Please design the spring that holds one field wire, 0.5 to 2.5 mm², on a brass bar for life. IEC 60999-1 asks it to hold 20 N on the smallest wire and 50 N on the largest. Six go in each block, 120,000 a year, at up to 100 °C.

From the front (x) and foot (z) of the spring's own tier in the block:
- The bar lies at z 7.5 to 8.3. Its finger, 2.3 mm wide, spans x 4.9 to 7 and has a nick at x 6.6.
- The wire comes from the front along z 9.5, through a hole of 2.6 mm.
- A 0.4 x 2.5 mm screwdriver comes in at z 0.9 to 3.6 and must open the clamp and hold it open.
- The pocket runs from z 0.8 to 12.9 and back to x 20.4. A front wall at x 5.3 to 5.5 stands above the bar.
- A 2 mm post stands at (16.6, 5.75). A rib 1.2 mm thick runs from it to (10.2, 3.85) and stops the spring's back when the clamp is open.
- The next spring is 4.1 mm away, centre to centre.

The spring has to open 2.5 mm in a short pocket and still grip a 0.5 mm² wire. A loop does this, because the whole bend works. I use stainless 301 strip, cold rolled to 1900 MPa (1.4310 +C1900), 0.6 x 4 mm, which leaves 0.1 mm to the next spring.

The foot lies 10.4 mm along the bar's underside. The loop turns round the post with 2.4 mm inside radius, four thicknesses. The back returns forward and rises as a ramp, under which the screwdriver wedges. The leg then stands up past the bar, with a window 2.5 x 3.7 mm round the finger. Turning the back 13.3 degrees about the loop, 11 mm away, lifts the window by 11 x sin 13.3° = 2.5 mm.

When shut, the leg's end bars the wire hole. A pull brings the leg against the front wall. For preload the free loop turns only 170.5 degrees. The program draws the 176 degrees of the shut clamp, where the bar's finger holds the leg up. I estimate 13 to 24 N of grip, and 1270 MPa on the largest wire.

The window is pierced flat and the piece is formed on a multi-slide, then stress relieved at 350 °C, so that it sets less under load. It is not tumbled: the sharp edge must bite, and pull-out needs a test.

The part in OpenSCAD (millimetres):

```openscad
// Clamp spring, as it sits shut on the bar; free, its loop turns 5.5 degrees less.

$fn = 96;

BAR_T = 0.8;
BAR_TOP = 8.3;
SPRING_T = 0.6;
SPRING_W = 4;
LOOP_R = 2.4;
LOOP_X = 17.1;
FOOT_L = 10.4;
SPRING = [FOOT_L, [-176, LOOP_R], 7.5, [-39, LOOP_R], 1.8, [-62, LOOP_R], 5];
WINDOW_W = 2.5;  // shut, the leg's end bars the wire entry
WINDOW_L = 3.7;
WINDOW_END = 1.9;
TIP_CHAMFER = 0.8;
SPRING_START = [LOOP_X - FOOT_L, BAR_TOP - BAR_T - SPRING_T / 2];

function along(heading) = [cos(heading), sin(heading)];
function left(heading) = [-sin(heading), cos(heading)];

// Stations [point, heading] of a bend about its centre.
function bend(end, heading, angle, radius) =
    let (
        r = sign(angle) * radius,
        centre = end + r * left(heading),
        n = ceil(abs(angle) / 360 * $fn)
    )
    [for (k = [1 : n])
        let (h = heading + angle * k / n)
        [centre - r * left(h), h]];

// The run of a bent strip: each step is a straight length, or a bend [angle, inside radius].
function middle_line(stations, thickness, steps, i = 0) =
    i == len(steps) ? stations :
    let (
        last = stations[len(stations) - 1],
        end = last[0],
        heading = last[1],
        step = steps[i],
        next = is_list(step)
            ? bend(end, heading, step[0], step[1] + thickness / 2)
            : [[end + step * along(heading), heading]]
    )
    middle_line(concat(stations, next), thickness, steps, i + 1);

module strip(line, thickness) {
    n = len(line);
    polygon(concat(
        [for (s = line) s[0] + thickness / 2 * left(s[1])],
        [for (i = [n - 1 : -1 : 0]) line[i][0] - thickness / 2 * left(line[i][1])]
    ));
}

module spring() {
    line = middle_line([[SPRING_START, 0]], SPRING_T, SPRING);
    tip = line[len(line) - 1][0];
    heading = line[len(line) - 1][1];

    difference() {
        rotate([90, 0, 0])
            linear_extrude(SPRING_W, center = true)
                strip(line, SPRING_T);

        // x runs out of the leg's end
        translate([tip[0], 0, tip[1]])
            rotate([0, -heading, 0]) {
                for (side = [-1, 1])
                    translate([0, side * SPRING_W / 2, 0])
                        rotate([0, 0, 45])
                            cube([TIP_CHAMFER * sqrt(2), TIP_CHAMFER * sqrt(2), 2 * SPRING_T], center = true);

                // window for the bar's finger and the wire
                translate([-WINDOW_END - WINDOW_L, -WINDOW_W / 2, -SPRING_T])
                    cube([WINDOW_L, WINDOW_W, 2 * SPRING_T]);
            }
    }
}

spring();
```
